Job: carry a robot's last joint on the output of the wrist joint before it. Datum: the output's face and axis, with angle 0 through the output's dowel; angles run anticlockwise, seen from the output.

Output side: a disc 62 mm across, to be centred by its rim; eight M4 threads on a 51 mm circle from 0°; a 3 mm dowel at radius 13 mm, which stands out 4 mm. The disc stands 5 mm proud of the reducer's fixed case. A shaft seal runs on an 80 mm diameter within the first 8 mm.

Housing side: its port face lies 8 mm from the datum, is 84 mm across and has a 62 mm bore 14 mm deep. Eight M6 cone-point screws come in radially, 7 mm behind that face, from 22.5° at 45° steps. Four 4 mm dowels stand in the face on a 71 mm circle, at 0, 90, 180 and 225°. The M4 screws can be driven only from this side, before the housing goes on.

Leads need a 12 mm hole through the middle. The brake can put 144 N m through the joint, and about 28 kg hangs from it. Yearly need: 300.

Small screws bear on this piece and hard points press into it, so I take 7075-T6 and turn it from bar.

Toward the output it is an 80 mm collar for the seal, with a 62 mm recess 3 mm deep that centres on the disc's rim. The dowel's slot is 1 mm longer than wide, radially, so the dowel sets the angle without fighting the recess. Eight counterbores from the far side leave 8 mm of metal under the M4 heads.

Bare, the collar is too soft for the seal: 7075-T6 has about 150 HB, where a lip wants 45 HRC, about 420 HB, or it wears a groove. So I have its 80 mm running surface hard anodised 0.04 mm thick and polished, with all else masked. Half the layer grows outward, so the collar is turned to 79.96 mm first.

Toward the housing a 61.9 mm spigot, 13 mm long, fills the port. Its eight conical seats lie 0.5 mm nearer the collar than the screws' axes, so tightening the screws pulls the collar hard against the port face. The seats fall between the counterbores, where there is metal.

The dowels take the torque: 144 / (4 x 0.0355) = 1,010 N each, or 81 MPa of shear in a 4 mm pin. The one at 225° lets the flange go on one way only. The dowel holes are reamed together with the housing's, so the two stay a pair.

CAD program (FreeCAD, mm):

```python
"""Wrist flange. z rises toward the output, whose face, the datum, lies at z = -19; x runs through the output's dowel."""

import math
import FreeCAD as App
import Part
from FreeCAD import Vector

CLEAR = {3: 3.4, 4: 4.5, 5: 5.5, 6: 6.6, 8: 9, 10: 11, 16: 17.5}
COUNTERBORE = {3: 6, 4: 8, 5: 10, 6: 11, 8: 14, 10: 17}
MILLED_PLAY = 0.1
LEAD_IN = 0.5
REAM = 0.2
PIN_SLOT = 1  # a dowel beside a close pilot stands in a radial slot, so much longer than wide

JOINT_GAP = 2  # between a housing's rim and the link that it drives
RECESS = 3  # of a driven link, over the reducer's output

rim, seal_d, tube_bore = -25, 80, 12
out_z, out_d = -19, 62  # reducer
out_m, out_count, out_pcd = 4, 8, 51
out_pin, out_slot, out_grip = (3, 13), 5, 8
link_z = rim - JOINT_GAP

port_bore, port_depth, port_inset = 62, 14, 7
radial_m, radial_count, radial_start, radial_depth = 6, 8, 22.5, 2.5
dowel_d, dowel_pcd, dowel_angles = 4, 71, (0, 90, 180, 225)
DRAW, SEAT_PILOT = 0.5, (3, 6)  # a cone's seat lies that much nearer the flange than its screw; the hole under the seat


def polar(r, angle, z):
    return Vector(r * math.cos(math.radians(angle)), r * math.sin(math.radians(angle)), z)


def drill(shape, places, d, depth):
    """Holes that go up from the places."""
    return shape.cut([Part.makeCylinder(d / 2, depth, p) for p in places])


def pin_slot(r, d, z, depth):
    """The pilot centres, and the dowel's slot sets only the angle; it goes down from z."""
    x1, x2, h = r - PIN_SLOT / 2, r + PIN_SLOT / 2, d / 2
    a, b = Vector(x1, -h, z), Vector(x2, -h, z)
    c, e = Vector(x2, h, z), Vector(x1, h, z)
    wire = Part.Wire([
        Part.LineSegment(a, b).toShape(),
        Part.Arc(b, Vector(x2 + h, 0, z), c).toShape(),
        Part.LineSegment(c, e).toShape(),
        Part.Arc(e, Vector(x1 - h, 0, z), a).toShape(),
    ])
    return Part.Face(wire).extrude(Vector(0, 0, -depth))


end = link_z - port_depth + 1
bore_r, spigot_r = tube_bore / 2, (port_bore - MILLED_PLAY) / 2
collar_r, out_r = seal_d / 2, out_d / 2
top = out_z + RECESS

# The collar is drawn at its size after hard anodising; it is turned 0.04 smaller.
mouth_r = 2
mouth = Part.Arc(
    Vector(bore_r, 0, end + mouth_r),
    Vector(bore_r + mouth_r * (1 - math.sqrt(0.5)), 0, end + mouth_r * (1 - math.sqrt(0.5))),
    Vector(bore_r + mouth_r, 0, end),
).toShape()
outline = Part.makePolygon([Vector(r, 0, z) for r, z in (
    (bore_r + mouth_r, end),
    (spigot_r - 1, end),
    (spigot_r, end + 1),
    (spigot_r, link_z),
    (collar_r - LEAD_IN, link_z),
    (collar_r, link_z + LEAD_IN),
    (collar_r, top - 1),
    (collar_r - 1, top),
    (out_r + LEAD_IN, top),
    (out_r, top - LEAD_IN),
    (out_r, out_z),
    (bore_r, out_z),
    (bore_r, end + mouth_r),
)])
section = Part.Face(Part.Wire([mouth] + outline.Edges))
flange = section.revolve(Vector(0, 0, 0), Vector(0, 0, 1), 360)

# The screws and the dowel that hold the flange on the reducer's output, from the flange's end.
out_points = [polar(out_pcd / 2, k * 360 / out_count, end) for k in range(out_count)]
flange = drill(flange, out_points, CLEAR[out_m], out_z - end)
flange = drill(flange, out_points, COUNTERBORE[out_m], out_z - out_grip - end)
flange = drill(flange, [Vector(out_pin[1], 0, end)], out_pin[0] - REAM, out_z - end)
flange = flange.cut(pin_slot(out_pin[1], out_pin[0], out_z, out_slot))

flange = drill(flange, [polar(dowel_pcd / 2, a, link_z) for a in dowel_angles], dowel_d, top - link_z)

# Seats in the spigot for the cones of the radial screws.
seat_z = link_z - port_inset + DRAW
seat_r = radial_depth + radial_m / 8 + DRAW
pilot_d, pilot_depth = SEAT_PILOT
pilots, cones = [], []
for k in range(radial_count):
    angle = radial_start + k * 360 / radial_count
    outward = polar(1, angle, 0)
    pilots.append(Part.makeCylinder(pilot_d / 2, pilot_depth, polar(port_bore / 2 - pilot_depth, angle, seat_z), outward))
    cones.append(Part.makeCone(0, seat_r, seat_r, polar(port_bore / 2 - seat_r, angle, seat_z), outward))
flange = flange.cut(pilots).cut(cones)

result = flange
Part.show(result)
```
